At the tail of a multitool's handle, a barrel carries the short tools. It enters from one side, and your part closes it from the other.

Work from the outer face of the far cover, which is 1 mm sheet with a 5 mm hole. The barrel stops short of this cover: its end lies 1.5 mm below your datum on one handle and 2.3 mm on the other, where a pocket clip sits under its head. One design must serve both. The barrel is tapped M3, with the first 1.3 mm opened to 3.1 mm and the hole 8.5 mm deep. A spacer under the cover takes the clamping.

The cover has no other support at this pivot, so it must not shift sideways when a palm presses the handle with 300 N. Keep within 11 mm across and 2.5 mm above the cover. Rain and sweat; 200,000 a year.

Because the barrel ends below the cover, a plain M3 shank would leave the 5 mm hole loose by 2 mm. A shoulder 4.9 mm across fills it, so the cover bears on the screw.

The shoulder is 0.9 mm long. That is 0.1 mm less than the sheet, so nearly the whole edge of the hole bears on it. It stays 0.6 mm clear of the barrel's end on one handle and 1.4 mm on the other, which lets one screw serve both.

The shank is 7 mm long under the head. It engages 4.2 mm of thread without the clip and 3.4 mm with it, so even the worse case has more than one diameter.

The head is 9 mm across and 1.5 mm high, with a 0.9 mm chamfer and a T8 socket. Head, shoulder and shank are cold headed in one piece of 420 stainless, the thread is rolled, and the screw is hardened to 35 HRC.

The part in FreeCAD (millimetres):

```python
"""Tail screw."""

from math import cos, radians, sin

import FreeCAD as App
import Part
from FreeCAD import Vector


def polar(r, angle):
    return r * cos(radians(angle)), r * sin(radians(angle))


THREAD = 3
SCREW_LENGTH = 7
SMALL_HEAD = (9, 1.5, 0.9)
SHOULDER = (4.9, 0.9)
SOCKET_D, SOCKET_DEPTH = 2.4, 1  # T8, its lobes drawn with straight flanks


def socket(d=SOCKET_D):
    return [polar(d / 2 * (1, 1, 0.72, 0.72)[k % 4], 60 * (k // 4) + (-8, 8, 22, 38)[k % 4]) for k in range(24)]


def headed(head, d, length):
    """A chamfered head with its socket on z = 0, and a shank below it."""
    across, height, edge = head
    points = [Vector(x, y, height) for x, y in socket()]
    recess = Part.Face(Part.makePolygon(points + points[:1])).extrude(Vector(0, 0, -SOCKET_DEPTH))
    shank = Part.makeCylinder(d / 2, length, Vector(0, 0, -length))
    rim = Part.makeCylinder(across / 2, height - edge)
    chamfer = Part.makeCone(across / 2, across / 2 - edge, edge, Vector(0, 0, height - edge))
    return rim.fuse(chamfer).removeSplitter().cut(recess).fuse(shank)


shoulder = Part.makeCylinder(SHOULDER[0] / 2, SHOULDER[1], Vector(0, 0, -SHOULDER[1]))
screw = headed(SMALL_HEAD, THREAD, SCREW_LENGTH).fuse(shoulder).removeSplitter()

result = screw
Part.show(result)
```
